One upright shaft drives two carriages, which must never get out of step with each other.

Heights are from the middle of the lower bearing. The two carriage belts run at 36 and 424 mm, the upper bearing is at 461 mm, and the driving belt is at 506 mm, above everything else. Bearings and pulleys are standard, with 20 mm bores. Each pulley has a hub 40 mm across and 14 mm long, whose middle is 23 mm from its belt's middle: above the belt on the lowest and the highest pulley, below it on the middle one. A solid plate lies 15 mm below datum.

Each carriage belt pulls sideways with up to 1,000 N. The driving belt pulls at right angles to them, with about 560 N at full torque. The drive brings up to 32 N m, reversing constantly, at up to 120 rpm. 200 a year.

All the bores are 20 mm, so the shaft can be one plain length of bright bar, here 42CrMo4, quenched and tempered, sawn to 548 mm. It needs no turning, and pulleys and bearings slide on from the ends.

The drive reverses all the time, and a set screw on a round shaft would work loose. Each pulley is therefore pinned through its hub. The shaft has three 6 mm cross holes, at 59, 401 and 529 mm above the lower bearing's middle.

Those holes are the weak sections, and the middle one carries the most. With each carriage pulley 36 mm from a bearing, the carriage belts' bending moment between them is 1,000 x 36 = 36 N m. The driving belt, 45 mm above the upper bearing, adds 560 x 45 = 25 N m at that bearing and 22 N m at the middle hole, at right angles to the first: together 42 N m. A 20 mm bar with a 6 mm hole across it keeps a section modulus of about 385 mm³, so the bending stress is about 109 MPa. The torque adds 27 MPa of shear, which makes an equivalent stress of about 119 MPa, or 238 MPa when doubled at the hole's edge.

The shaft turns under these pulls, so the stress reverses with every turn, and fatigue decides, not yield. Normalised C45 with a drawn surface stands only about 220 MPa of that: a shaft of it would miss by about 8% and could crack at the middle hole. The quenched and tempered 42CrMo4 stands about 320 MPa in the same size, a third more than the load. It costs a little more than C45, and its cross holes want a cobalt drill.

The lower end stops 3 mm above the plate. The upper end finishes just above the top hub.

The part in FreeCAD (millimetres):

```python
"""Upright shaft of bright 42CrMo4, quenched and tempered, laid along x with its upper end toward +x. x is the height above the floor; the lower bearing's middle is at x = 665.7."""

import FreeCAD as App
import Part
from FreeCAD import Vector

RIGHT, BACK = Vector(1, 0, 0), Vector(0, 1, 0)
UPPER_Z, LOWER_Z = 1000, 612  # undersides of the two beams that the carriages run on; each belt runs X_BELT_H higher
X_BELT_H = 90
PULLEY_W = 32
HUB_L = 14
REDUCTION_OUT = 30
SHAFT_D, CROSS_PIN_D, CROSS_PIN_AT = 20, 6, PULLEY_W / 2 + HUB_L / 2
UNIT_H = 33.3
BELT_OUT = UNIT_H + 2 + PULLEY_W / 2
UPRIGHT_Z = (654, 1202)
X_MOTOR_Z = UPPER_Z + X_BELT_H + BELT_OUT


def drive_shaft(start, end, pins):
    shaft = Part.makeCylinder(SHAFT_D / 2, end - start, Vector(start, 0, 0), RIGHT)
    holes = [Part.makeCylinder(CROSS_PIN_D / 2, 2 * SHAFT_D, Vector(x, -SHAFT_D, 0), BACK) for x in pins]
    return shaft.cut(holes)


UPRIGHT_PINS = (LOWER_Z + X_BELT_H + CROSS_PIN_AT, UPPER_Z + X_BELT_H - CROSS_PIN_AT, X_MOTOR_Z + REDUCTION_OUT + CROSS_PIN_AT)

result = drive_shaft(*UPRIGHT_Z, UPRIGHT_PINS)
Part.show(result)
```
